A decorative fin that a child clips onto the cheek of a toy dinosaur and sets by hand to any angle. It has to stay where it is put while the toy walks, and come off again without breaking.

It clips onto a round bar, Ø2.6 and 10 mm long between its ends. The bar sits in a window that reaches 4.6 mm to each side of its axis. Measured outward from that axis, the cheek needs the fin's body to stay 7 mm clear. The fin swings through 67 degrees about the bar. For the look we want a flat panel about 50 mm long with openings in it, one of them a cross. The mould should have no slides. Plan for 400,000 a year, as each toy has two.

Friction on the bar has to hold the angle, so the fin grips it with two pairs of hooks, 3.6 mm to each side of the middle. Each pair is moulded 2.2 mm apart and the Ø2.6 bar spreads it. Barbs narrow the way in to 1.6 mm and keep the fin on, and a saddle between the pairs seats it. Whether ABS keeps its grip after months on the bar has to be tested.

The body is an injection-moulded tray, 51.8 mm long, 20 wide and 3.6 high with 1.5 mm walls. It starts 7.2 mm from the bar's axis, clear of the cheek.

Barbs would normally need slides. Here a window in the panel lies over each pair, and the mould's outer half reaches down through it to form them, on faces that lean 3 degrees. Three slots and the cross, 8.6 mm across, also open straight through the panel.

CAD program (CadQuery, mm):

```python
"""Upper fin. X toward the tip, Z outward, the hinge on Y."""

import math
import cadquery as cq

DRAFT = 1.0
SHUT_OFF = 3  # degrees: where a mould's core passes through a wall and shuts on the cavity
FIN_BAR_D = 2.6
FIN_BASE = 7.2


def lean(depth, draft=DRAFT):
    return abs(depth) * math.tan(math.radians(draft))


def outline(points, inset=0.0, z=0.0):
    """A closed outline through corners (x, y, radius), moved in by inset, at the height z."""
    corners = [cq.Vector(p[0], p[1], z) for p in points]
    n = len(corners)
    hand = math.copysign(1, sum(corners[k - 1].cross(corners[k]).z for k in range(n)))
    ways = [(corners[(k + 1) % n] - corners[k]).normalized() for k in range(n)]
    inward = [cq.Vector(-w.y, w.x, 0) * hand for w in ways]
    corners = [c + (inward[k - 1] + inward[k]) * (inset / (1 + inward[k - 1].dot(inward[k]))) for k, c in enumerate(corners)]
    turns = [math.atan2(ways[k - 1].cross(ways[k]).z, ways[k - 1].dot(ways[k])) for k in range(n)]
    radii = [max(p[2] - inset * hand * math.copysign(1, t), 0.2) for p, t in zip(points, turns)]
    legs = [r * math.tan(abs(t) / 2) for r, t in zip(radii, turns)]
    fits = [min(1, 0.96 * (corners[(k + 1) % n] - corners[k]).Length / (legs[k] + legs[(k + 1) % n] + 1e-9)) for k in range(n)]
    legs = [leg * min(fits[k - 1], fits[k]) for k, leg in enumerate(legs)]
    edges = []
    for k, c in enumerate(corners):
        edges.append(cq.Edge.makeTangentArc(c - ways[k - 1] * legs[k], ways[k - 1], c + ways[k] * legs[k]))
        edges.append(cq.Edge.makeLine(c + ways[k] * legs[k], corners[(k + 1) % n] - ways[k] * legs[(k + 1) % n]))
    return cq.Wire.assembleEdges(edges)


UPPER_FIN_PLAN = [(-3, -10, 6), (23, -10, 5), (27.5, -8.7, 5), (48.8, -8.5, 8.2), (48.8, 8.5, 8.2), (27.5, 8.7, 5), (23, 10, 5), (-3, 10, 6)]
UPPER_FIN_SLOTS = ((8, 13, 18), 8)
FIN_HEIGHT, FIN_WALL, FIN_CROSS, HOOK_Y = 3.6, 1.5, 40.2, 3.6
FIN_TOP = FIN_BASE + FIN_HEIGHT
HOOK_FACE = FIN_BAR_D / 2 - 0.2  # the hooks are drawn as moulded; the bar spreads them
HOOK_BARB = [(HOOK_FACE, 0.2), (HOOK_FACE, -0.7), (HOOK_FACE - 0.3, -1.1)]
HOOK_FREE = 5.4  # from the bar up to the arched webs that tie each pair of hooks


def fin_tray(plan, wall=0.0):
    """A fin's body, bevelled along its edges and more gently at its root; with wall, the room under it."""
    top = [(x + 4.5 * (x < 5), y, r) for x, y, r in plan]
    levels = [
        outline(plan, wall, FIN_BASE - bool(wall)),
        outline(plan, wall + 0.05, FIN_BASE + 1.3 - wall * 0.6),
        outline(top, 1.5 + wall * 0.6, FIN_TOP - wall),
    ]
    return cq.Workplane(obj=cq.Solid.makeLoft(levels, True))


def drafted(x, y, length, width, z, draft=DRAFT):
    """A block centred on (x, y), narrowing by the draft from the fin's top down to z."""
    return cq.Workplane("XY", origin=(x, y, FIN_TOP)).rect(length, width).extrude(z - FIN_TOP, taper=draft)


def hook_lane(y, half):
    """Bounds a pair of hooks or their window along the bar. Under the fin's roof it narrows at the slope on which the mould shuts."""
    roof = FIN_BASE + 1.4
    at_roof = lean(FIN_TOP - roof, 0.6)
    at_end = at_roof + lean(roof + 3, SHUT_OFF)
    return (
        cq.Workplane("XY", origin=(0, y, -3))
        .rect(10 - 2 * at_end, 2 * (half - at_end))
        .workplane(offset=roof + 3)
        .rect(10 - 2 * at_roof, 2 * (half - at_roof))
        .workplane(offset=FIN_TOP - roof)
        .rect(10, 2 * half)
        .loft(ruled=True)
    )


def across(points, y):
    """A profile (x, z) carried 2 mm to each side of y."""
    return cq.Workplane("XZ", origin=(0, y, 0)).polyline(points).close().extrude(2, both=True)


def fin_clips():
    """Two pairs of hooks that grip the bar, their webs, and the saddle between them that it seats in."""
    r = HOOK_FACE
    hook = [(r + 0.12, FIN_TOP), *HOOK_BARB, (r + 0.25, -2.1), (r + 1.05, -2.1), (r + 1.5, HOOK_FREE), (r + 1.56, FIN_TOP)]
    arch = (
        cq.Workplane("XZ", origin=(0, 0, (HOOK_FREE - 2) / 2))
        .rect(2 * r + 0.2, HOOK_FREE + 2)
        .extrude(4, both=True)
        .edges("|Y")
        .fillet(r)
    )
    bar = cq.Workplane("XZ").circle((FIN_BAR_D + 0.1) / 2).extrude(2, both=True)

    clips = drafted(0, 0, 2 * r + 3, 3.6, FIN_BASE + 1, draft=0.6)
    for s in (1, -1):
        web = drafted(0, s * (HOOK_Y + 1) / 2, 2 * r + 3, HOOK_Y - 2.2, HOOK_FREE - 2.2, draft=0.6)
        clips = clips.union(web.cut(arch))
    clips = clips.union(drafted(0, 0, 2.2, 1.6, 0.6, draft=0.6).cut(bar))
    for s in (1, -1):
        for y in (-HOOK_Y, HOOK_Y):
            clips = clips.union(across([(s * x, z) for x, z in hook], y).intersect(hook_lane(y, 1.12)))
    return clips


# The tray, and the clips up into its roof
below = cq.Workplane("XY", origin=(0, 0, FIN_BASE)).rect(200, 200).extrude(-100)
body = (
    fin_tray(UPPER_FIN_PLAN)
    .cut(fin_tray(UPPER_FIN_PLAN, FIN_WALL))
    .union(fin_clips().intersect(fin_tray(UPPER_FIN_PLAN, 0.3).union(below)))
)

# Windows over the hooks' barbs, which are formed through them
between = [(HOOK_FACE + 0.12, FIN_TOP), *HOOK_BARB]
between += [(-x, z) for x, z in between[::-1]]
for y in (-HOOK_Y, HOOK_Y):
    body = body.cut(across(between, y).intersect(hook_lane(y, 1.15)))

# The slots run on over the bevels, down to a rail along each edge
starts, half = UPPER_FIN_SLOTS
for x in starts:
    slot = (
        cq.Workplane("XY", origin=(x + 1.55, 0, FIN_TOP))
        .rect(3.1 - 0.8, 2 * half - 0.8)
        .offset2D(0.4)
        .extrude(-FIN_HEIGHT, taper=DRAFT)
    )
    body = body.cut(slot).cut(drafted(x + 1.55, 0, 3.2, 22, FIN_BASE + 1.9))

# The sunk panel
panel = (
    cq.Workplane("XY", origin=(27.9, 0, FIN_TOP - 0.3))
    .rect(10.2 - 1, 12.8 - 1)
    .offset2D(0.5)
    .extrude(2.7)
)
body = body.cut(panel)

# The round recess and the cross through it
cross = cq.Workplane("XY", origin=(FIN_CROSS, 0, FIN_TOP))
result = (
    body.cut(cross.circle(6).extrude(-0.3))
    .cut(cross.rect(8.6, 2.2).extrude(-3))
    .cut(cross.rect(2.2, 8.6).extrude(-3))
)
```
